We need 400,000 propellers a year that turn anticlockwise, seen from above, on a toy quadcopter of up to 17 g. Each goes straight onto a plain 0.8 mm motor shaft that stands 5.6 mm out of the motor's front face, the datum; a fixed nose round the shaft reaches 1.5 mm, a collar 8.8 mm across at its base reaches 1.2 mm, and nothing may stand above 9.5 mm. The neighbouring shafts are 32 mm away with propellers of the same diameter. It must lift 4.25 g in hover and 6.4 g at full throttle, about 35,000 rpm, where the motor gives 0.35 mN m; it should survive crashes by coming off, and go back on by hand.

A blade that hits furniture should bend, not snap, so the propeller is polypropylene, injection moulded in one piece.

Two blades span 30.6 mm and leave 1.4 mm to the next disc. They are up to 5.9 mm wide and twist from about 33° at the hub to 17° at the tip, since the root moves more slowly through the air. By estimate that lifts 7 g at 35,000 rpm on 0.33 mN m, still to be tested.

At that speed a blade of about 0.04 g, centred 8.4 mm out, pulls with 4.5 N. Over some 2.3 mm² at the hub that is 2 MPa, so 0.68 mm of thickness is ample. The edges are rounded.

The hub, 3.1 mm across and 5 mm high, grips the shaft on three flats that are 0.1 mm tight on its diameter. They crush a little, so that it should press on by hand and come off in a crash; the force is to be tested. The bore is blind, 3.6 mm deep: the shaft stops on its end and keeps the hub 0.5 mm above the motor's nose.

CAD program (FreeCAD, mm):

```python
"""Propeller CCW. Origin: the middle of the hub's foot, 2 mm above the motor's front face, with z up.
MOTOR_Z and PROP_Z are the heights of that face and of the hub's foot above the ground that the quadcopter stands on."""

import math
import FreeCAD as App
import Part
from FreeCAD import Vector

MOTOR_Z = 16.5
SHAFT_D, SHAFT_OUT = 0.8, 5.6
PROP_Z, HUB_H, HUB_D, HUB_FOOT_D = 18.5, 5, 3.1, 2.7
PIT_D, PIT_DEPTH, HUB_EDGE_R = 0.64, 0.6, 0.95
PROP_BORE, PROP_GRIP = 0.9, 0.1  # three crush flats in the bore are this tight on the shaft's diameter
BLADE_Z, CAMBER, EDGE_LAND = 2.85, 0.06, 0.3
BLADE_T = 0.68  # thick enough to fill in PP
BLADE = [(0.6, 2.4, 35), (2.2, 3.4, 31), (3.8, 4.3, 27), (5.4, 5.1, 24), (7, 5.7, 21), (8.6, 5.9, 19), (10.2, 5.9, 18), (11.8, 5.5, 17), (13.1, 4.8, 17), (14.2, 3.7, 17),
         (14.9, 2.4, 17), (15.3, 0.8, 17)]
UP = Vector(0, 0, 1)


def lean(height, angle):
    return height * math.tan(math.radians(angle))


def propeller_hub():
    """A body of revolution about z with its top edge rounded."""
    r, mid = HUB_D / 2 - HUB_EDGE_R, HUB_EDGE_R * math.sqrt(0.5)
    z = HUB_H - HUB_EDGE_R
    side, top = Vector(HUB_D / 2, 0, z), Vector(r, 0, HUB_H)
    outline = Part.makePolygon([top, Vector(0, 0, HUB_H), Vector(0, 0, 0), Vector(HUB_FOOT_D / 2, 0, 0), Vector(HUB_D / 2, 0, BLADE_Z - 1.1), side])
    edge = Part.Arc(side, Vector(r + mid, 0, z + mid), top).toShape()
    return Part.Face(Part.Wire(outline.Edges + [edge])).revolve(Vector(0, 0, 0), UP, 360)


def pin(d, start, end):
    """A drafted round of diameter d at its tip (end), growing toward start."""
    height = abs(end - start)
    return Part.makeCone(d / 2, d / 2 + lean(height, 0.6), height, Vector(0, 0, end), Vector(0, 0, start - end))


def blade_mean(y, pitch):
    """Height of the blade's cambered middle surface."""
    return BLADE_Z + lean(y, pitch) - CAMBER * y * y


def blade_section(r, width, pitch):
    """A cambered plate with rounded edges that end in a land."""
    spots = (-1, -0.94, -0.78, -0.45, 0, 0.45, 0.78, 0.94, 1)
    upper, lower = [], []
    for u in spots:
        y = u * width / 2
        full = BLADE_T * math.hypot(1, lean(1, pitch) - 2 * CAMBER * y)
        half = (EDGE_LAND + (full - EDGE_LAND) * (1 - u ** 12) ** 0.6) / 2
        upper.append(Vector(r, y, blade_mean(y, pitch) + half))
        lower.append(Vector(r, y, blade_mean(y, pitch) - half))
    steps = [float(i) for i in range(len(spots))]
    upper_curve, lower_curve = Part.BSplineCurve(), Part.BSplineCurve()
    upper_curve.interpolate(Points=upper, Parameters=steps)
    lower_curve.interpolate(Points=lower, Parameters=steps)
    return Part.Wire([upper_curve.toShape(), Part.makeLine(upper[-1], lower[-1]), lower_curve.toShape(), Part.makeLine(lower[0], upper[0])])


def propeller_bore():
    """A blind bore with a lead-in and three crush flats; the shaft stops on its end."""
    seat, r, flat = MOTOR_Z + SHAFT_OUT - PROP_Z, PROP_BORE / 2, (SHAFT_D - PROP_GRIP) / 2
    half = 60 - math.degrees(math.acos(flat / r))  # half the angle of each arc between two flats

    def rim(angle):
        return Vector(r * math.cos(math.radians(angle)), r * math.sin(math.radians(angle)), 0)

    edges = []
    for angle in (0, 120, 240):
        edges.append(Part.Arc(rim(angle - half), rim(angle), rim(angle + half)).toShape())
        edges.append(Part.makeLine(rim(angle + half), rim(angle + 120 - half)))
    bore = Part.Face(Part.Wire(edges)).extrude(Vector(0, 0, seat))
    return bore.fuse(Part.makeCone(r + 0.2, flat - 0.02, 0.45))


def propeller_pit():
    return pin(PIT_D, HUB_H + 0.1, HUB_H - PIT_DEPTH)


blade = Part.makeLoft([blade_section(*row) for row in BLADE], True, False, False, 8)
prop = propeller_hub().fuse([blade, blade.rotated(Vector(0, 0, 0), UP, 180)])
prop = prop.cut([propeller_bore(), propeller_pit()])

result = prop
Part.show(result)
```
